- Keep oil mist and dust out of the turning gap at a robot joint, and hide the screws beside it.
- Heights are from the joint's mating plane. The part sits on a round collar, 110 mm across, against a plastic ring whose face is at 8.5 mm.
- The other side of the gap is the flat end of a painted housing at 19.2 mm. Its face runs from 111 to 115 mm diameter.
- Twelve sunk screw heads lie in the collar at 13.2 mm. A technician must get at them without taking the joint apart.
- The outside should be flush with the 115 mm housing.
- The housing turns against the part at up to 180°/s, 270° either way. Grease is allowed. IP54.
- 3,000 a year.

One moulded ring of nitrile rubber, which stands oil, does both jobs: its body covers the screws and its lip closes the gap.

It is moulded with a 108.8 mm bore and stretched by about 1% onto the 110 mm collar, so it grips without glue and can be slid aside for service. The 2.5 mm wall brings it flush with the housing.

The lip is the last 2 mm. It narrows to a land 0.6 mm wide and stands 0.4 mm beyond the housing's face, so it is always pressed a little, while the ring behind stops the band from backing away. Fitted, the land lies 0.7 mm inside the outer rim, on the flat part of the face. A full-width end would press over three times the area and drag more. At 180°/s the greased lip slides at only 0.18 m/s.

The part in OpenSCAD (millimetres):

```openscad
// Large seal band. It covers the radial screws, and its greased lip presses on the housing's nose.

$fn = 240;

STRETCH = 0.6;  // the whole section of a rubber band is moulded this much nearer the axis than it sits

nose_r = 57.5;
nose = 19.2;
backing = 8.5;
collar_r = 55;

SEAL_LIP = 2;
SEAL_LAND = [0.7, 1.3];  // as fitted, the land lies so far inside the rim of the nose
SEAL_SQUEEZE = 0.4;

module seal_ring_section() {
    bore = collar_r - STRETCH;
    rim = nose_r - STRETCH;
    tip = nose + SEAL_SQUEEZE;
    polygon([
        [bore, backing],
        [rim, backing],
        [rim, tip - SEAL_LIP],
        [rim - SEAL_LAND[0], tip],
        [rim - SEAL_LAND[1], tip],
        [bore, tip - SEAL_LIP]
    ]);
}

rotate_extrude()
    seal_ring_section();
```
